- Marks the zero position of a robot joint. One sits on each of the two links, and the fitter turns the joint until the pair lines up by eye.
- Three joints have a pair, so a robot takes six, or 18,000 a year.
- Each sits in a milled recess of 34 x 13 mm with 3.5 mm corner radii. Two M3 threads lie on its long middle line, 14 mm apart. Screw heads are 5.5 mm across.
- The links are painted. The marks must stay bright and readable among welding dust and survive knocks in transport.
- No working load.

The eye needs a straight, bright edge that paint can't blur, so the mark is a separate plate and not a line on the casting. I laser-cut it from 2 mm DC01 sheet, tumble off the burr and zinc it, which also sets it off from the painted link.

At 26 x 10 mm it leaves 4 mm at each end of the recess and 1.5 mm at each side, so it never rides on the recess's corner radii. Two 3.4 mm holes at 14 mm spacing take the M3 screws. Their play lets the fitter nudge the plate into line before he tightens it. The corners have a 1.5 mm radius. The plate is symmetrical, so one piece serves all six places and can't be fitted the wrong way round.

Where the links have their recesses, no pair lines up at zero. The nearest edges that should meet are 19.5 mm out of line on the swivel joint, 5 mm on the shoulder and 26 mm on the elbow, and the screw holes give only 0.2 mm each way. So I keep the plate as it is and ask the designers of the turret and the lower arm to move one recess of each pair, with its threads. On the swivel joint it has to be the turret's, because the base's pad would land on the service hatch. It goes 19.5 mm further from the lower arm's side and takes its pad along, whose root must reach 10 mm deeper because the turret's wall curves away there. On the other two joints it is the lower arm's: with the arm upright, the recess at the shoulder goes 5 mm to the rear and the one at the elbow 26 mm forward. The arm's casting has the metal for both, so only the machining changes. At zero, an edge of one plate then runs on in line with an edge of the other.

The part in build123d (millimetres):

```python
"""Zero plate."""

import math
from functools import cache
from build123d import *

def polar(radius, angles, centre=(0, 0)):
    """Spots on a circle: at these angles, or so many evenly spaced."""
    angles = [360 * k / angles for k in range(angles)] if isinstance(angles, int) else angles
    return tuple((centre[0] + radius * math.cos(math.radians(a)), centre[1] + radius * math.sin(math.radians(a))) for a in angles)


CLEAR = {3: 3.4, 4: 4.5, 5: 5.5, 6: 6.6, 8: 9, 10: 11, 16: 18}
ZERO_PLATE, ZERO_PITCH = (26, 10, 2), 14


def zero_screws(spot, turn):
    return polar(ZERO_PITCH / 2, (turn, turn + 180), spot)


@cache
def make_zero_plate():
    length, width, thickness = ZERO_PLATE
    with BuildPart() as part:
        with BuildSketch():
            RectangleRounded(length, width, 1.5)
            with Locations(*zero_screws((0, 0), 0)):
                Circle(CLEAR[3] / 2, mode=Mode.SUBTRACT)
        extrude(amount=thickness)
    return part.part


result = make_zero_plate()
```
